Design the end piece that joins a carbon tube, 16 mm outside, to a pivot in the folding leg of an outdoor camera dolly. From the pivot's axis the tube starts at 26 mm. The pivot is a 16 mm wide lug of up to 11 mm radius, 18 mm over its flanged bushes, with an 8 mm pin 30 mm long; a flat screw head, 13.8 × 1.5 mm, closes each end of the pin. A cable runs through the tube, and its plugs need a 12 mm hole, later filled by a grommet. When the leg folds, the neighbouring bar comes to 12.1 mm from the tube's axis. The tube pulls with 0.6 kN, or 1.2 kN over bumps. Yearly need: 720.

The tube needs a round socket and the lug needs a fork, so I turn the piece from 36 mm bar in 6061 and then mill flats and slot. The socket is 16.1 mm in diameter, which leaves 0.05 mm a side for glue, and 22 mm deep: 1.2 kN over π × 16 × 22 mm is 1.1 MPa in the bond. Its sleeve has a 1.7 mm wall.

The fork is 33 mm wide, so the screw heads bottom on the pin and lie flush in seats of 14 × 1.6 mm. The slot of 18.15 mm takes lug and bushes with little play. Each ear keeps 5.8 mm behind its seat, and the pin presses on it with 13 MPa.

The height is 24 mm, because the folded neighbour leaves 12.1 mm on its side. The slot runs back to 20 mm, 9 mm beyond the lug, where the cable bends into the 12 mm hole.

The model, in CadQuery:

```python
"""Lower fitting."""

import cadquery as cq

LEAD = 0.4  # lead-in chamfer of seats and shaft ends
BOND = 0.1
PIVOT_SEAT = (14, 1.6)
LOWER_TUBE = (16, 13)
FITTING_W = 33
CLEVIS_GAP = 18.15
LOWER_SOCKET = (26, 48)
LOWER_H, LOWER_BAR, LOWER_SLEEVE = 24, 36, 19.5
LOWER_SLOT = 20
PIN_D = 8
TRUNK_HOLE = 12  # the trunk's plugs pass it before the split grommets go in


def clevis(body, outline, slot_end):
    """Flats, outline, slot and pin hole of a fitting's forked end."""
    half = FITTING_W / 2
    slot = cq.Workplane("XY").box(60, CLEVIS_GAP, 40).translate((slot_end - 30, 0, 0))
    body = body.intersect(outline.extrude(half, both=True)).cut(slot)
    for plane in ("XZ", "ZX"):
        face = cq.Workplane(plane).workplane(offset=half)
        body = body.copyWorkplane(face).pushPoints([(0, 0)]).cboreHole(PIN_D, *PIVOT_SEAT, depth=half)
    return body


def make_lower_fitting():
    r, (floor, end), bore, sleeve = LOWER_H / 2, LOWER_SOCKET, (LOWER_TUBE[0] + BOND) / 2, LOWER_SLEEVE / 2
    body = (
        cq.Workplane("XY")
        .polyline([(-r, 0), (-r, LOWER_BAR / 2), (20, LOWER_BAR / 2), (30, sleeve), (end - 0.5, sleeve), (end, sleeve - 0.5),
                   (end, bore + LEAD), (end - LEAD, bore), (floor, bore), (floor, TRUNK_HOLE / 2), (0, TRUNK_HOLE / 2), (0, 0)])
        .close()
        .revolve(360, (0, 0, 0), (1, 0, 0))
    )
    outline = (
        cq.Workplane("XZ")
        .moveTo(0, -r)
        .lineTo(end, -r)
        .lineTo(end, r)
        .lineTo(0, r)
        .threePointArc((-r, 0), (0, -r))
        .close()
    )
    return clevis(body, outline, LOWER_SLOT)


result = make_lower_fitting()
```
